- Closes the open end of a sheet-metal battery box in a mobile robot and keeps the pack from sliding out.
- Datum: the middle between the box's two fixing points, on the face of its tabs.
- The fixing points are M4 threads 60 mm left and right. The tabs are 30 mm high, reach 68 mm out each side, and leave a 97 mm opening between them. They are folded, so their threads wander by a few tenths of a millimetre.
- A foam pad, 80 x 26 mm, sticks to the inner face and presses on the pack.
- Keep clear: the battery plug, from 32 mm below the datum downward, and a shelf 23 mm above it.
- Load: the 2.8 kg pack rests on it, 28 N, if the robot is stood on its tail.
- Fitters remove it at each battery change. 1,000 a year.

A flat bar across the mouth is enough, because the box and the shelf above already hold the pack on its other sides. I laser-cut it from 3 mm 5052 sheet, 136 x 30 mm with 4 mm corner radii, and it needs no bend. It matches the tabs' outline, backs the whole foam pad, and ends 17 mm above the plug, so the battery can be unplugged with the lid on.

The pack's 28 N comes through the 80 mm pad between screws 120 mm apart. That bends the lid with 560 N mm, or 12 MPa.

The two holes are 5.5 mm for M4 screws. The extra room, 0.75 mm all round, takes up the scatter of the box's folds, and the screw heads still cover the holes.

The model, in CadQuery:

```python
"""Battery lid."""

import cadquery as cq

SIDES = (1, -1)  # left, right
CLEAR = {3: 3.4, 4: 4.5, 5: 5.5, 6: 6.6}  # ISO 273 medium
EAR_SPAN = 136
EAR_HOLES = (50, 120)
LID_H = 30
LID_T = 3


result = (
    cq.Workplane("XY")
    .rect(EAR_SPAN, LID_H)
    .extrude(LID_T)
    .edges("|Z")
    .fillet(4)
    .faces(">Z")
    .workplane(origin=(0, 0, LID_T))
    .pushPoints([(s * EAR_HOLES[1] / 2, 0) for s in SIDES])  # wide, for the box's four bends
    .hole(CLEAR[5])
)
```
